The diver steers an underwater rig with one gloved hand on a bar over its console, and may pull it with 250 N in any direction. The bar stands on two posts with flat seats 16 mm wide and 42 mm long, 114 mm between centres, each with a 6.6 mm hole for a screw from below; the opening must be at least 85 mm wide at the posts and 28 mm high under the bar. It has no sharp edges, lives in sea water, and three are needed a year.

A single round rod, bent twice, has no joints to corrode and no edges to cut a glove. I use 16 mm aluminium, anodised.

The legs stand 114 mm apart and the bar's centre is 40 mm above the posts. That leaves an opening 98 mm wide and 32 mm high.

The bends have a 27 mm radius, which leaves 13 mm of straight leg for the M6 thread in each end. At that radius the outer fibre stretches by about 8 / 27 = 30%. That is more than 6061 is sure to take cold: in a tensile test it breaks at about 25% in the T4 temper, and at 17% in T6. I therefore have the rod bent hot, at about 400 °C, and inspect the first bends for cracks. The heat leaves it soft, with a yield of about 55 MPa.

Strength isn't critical. With 250 N at the middle and the bar taken as simply supported, the bending is 125 × 0.057 = 7.1 N m, or 18 MPa in the rod. A pull square to the handle's plane puts 5 N m on each foot, about 13 MPa. Both are within a third of the soft rod's yield.

The part in CadQuery (millimetres):

```python
"""Handle."""

from math import cos, radians, sin, tan
import cadquery as cq

RIM_PCD, RIM_SCREWS, POST_ANGLES = 194, 10, (54, 126)
HANDLE_D = 16
HANDLE_RISE = 40
HANDLE_R = 27
PITCH = {3: 0.5, 4: 0.7, 5: 0.8, 6: 1, 8: 1.25, 10: 1.5}


def drill_depth(m, depth):
    return depth + 2 * PITCH[m]


def drilled(d, depth):
    """A blind hole under each location, with the drill's point."""
    tip = d / 2 / tan(radians(59))
    return (
        cq.Workplane("XZ")
        .polyline([(0, -1), (d / 2, -1), (d / 2, depth), (0, depth + tip)])
        .close()
        .revolve(360, (0, 0), (0, 1))
    )


def tapped(m, depth):
    thread = cq.Workplane("XY", origin=(0, 0, -1)).circle(m / 2).extrude(depth + 1)
    return thread.union(drilled(m - PITCH[m], drill_depth(m, depth)))


def circle_of(pcd, count, start=0):
    return [polar(pcd / 2, start + k * 360 / count) for k in range(count)]


def polar(r, angle):
    return r * cos(radians(angle)), r * sin(radians(angle))


RIM_SPOTS = circle_of(RIM_PCD, RIM_SCREWS, POST_ANGLES[0])
HANDLE_SPAN = 2 * RIM_SPOTS[0][0]


def make_handle():
    half = HANDLE_SPAN / 2
    path = (
        cq.Workplane("XZ")
        .moveTo(-half, 0)
        .lineTo(-half, HANDLE_RISE - HANDLE_R)
        .tangentArcPoint((HANDLE_R, HANDLE_R))
        .lineTo(half - HANDLE_R, HANDLE_RISE)
        .tangentArcPoint((HANDLE_R, -HANDLE_R))
        .lineTo(half, 0)
    )
    handle = cq.Workplane("XY", origin=(-half, 0, 0)).circle(HANDLE_D / 2).sweep(path)
    hole = tapped(6, 13)
    for s in (-1, 1):
        handle = handle.cut(hole.translate((s * half, 0, 0)))
    return handle


result = make_handle()
```
